The nose is what touches the work in a hand-pumped press: it hangs from the sliding carriage and passes the jack's force down.
- Datum: the underside of the carriage's flat web, with the nose on the jack's axis.
- The carriage's side walls stand 104 mm apart and hang 35 mm below the web. The tip must reach at least 50 mm past them, to get into hubs.
- It must enter a 45 mm hole.
- Force: 126 kN straight down.
- The carriage is mild steel sheet and the nose is joined to it permanently.
- We need 4,000 a year.

This is a short column, so a plain round bar is right. I take 40 mm bright bar in S355. It welds to the carriage and enters a 45 mm hole with room to spare.

At 100 mm long the tip stands 65 mm past the carriage's walls. A 1 mm chamfer takes the sharp edge off the tip and leaves a 38 mm face. That face is the smallest section: 126 kN / 1,134 mm² = 111 MPa, about a third of yield. A 20 mm bar would reach deeper into small hubs but would see 400 MPa and crush.

The lathe faces, chamfers and parts it off the bar. The upper end stays square, so that it bears on the web over its whole face and the weld only holds it in place.

The part in build123d (millimetres):

```python
"""Nose, drawn upside down: z = 0 is the end on the underside of the carriage's web, and +z points down the press to the tip."""

from build123d import *

NOSE_D, NOSE_L, NOSE_CHAMFER = 40, 100, 1
UP = (Align.CENTER, Align.CENTER, Align.MIN)


def rod(d, z0, z1, mode=Mode.ADD):
    with Locations((0, 0, z0)):
        Cylinder(d / 2, z1 - z0, align=UP, mode=mode)


def rim(piece, d, z):
    """The circular edge of diameter d at height z."""
    return [e for e in piece.edges().filter_by(GeomType.CIRCLE) if abs(2 * e.radius - d) + abs(e.arc_center.Z - z) < 1e-3]


with BuildPart() as nose:
    rod(NOSE_D, 0, NOSE_L)
    chamfer(rim(nose, NOSE_D, NOSE_L), NOSE_CHAMFER)

result = nose.part
```
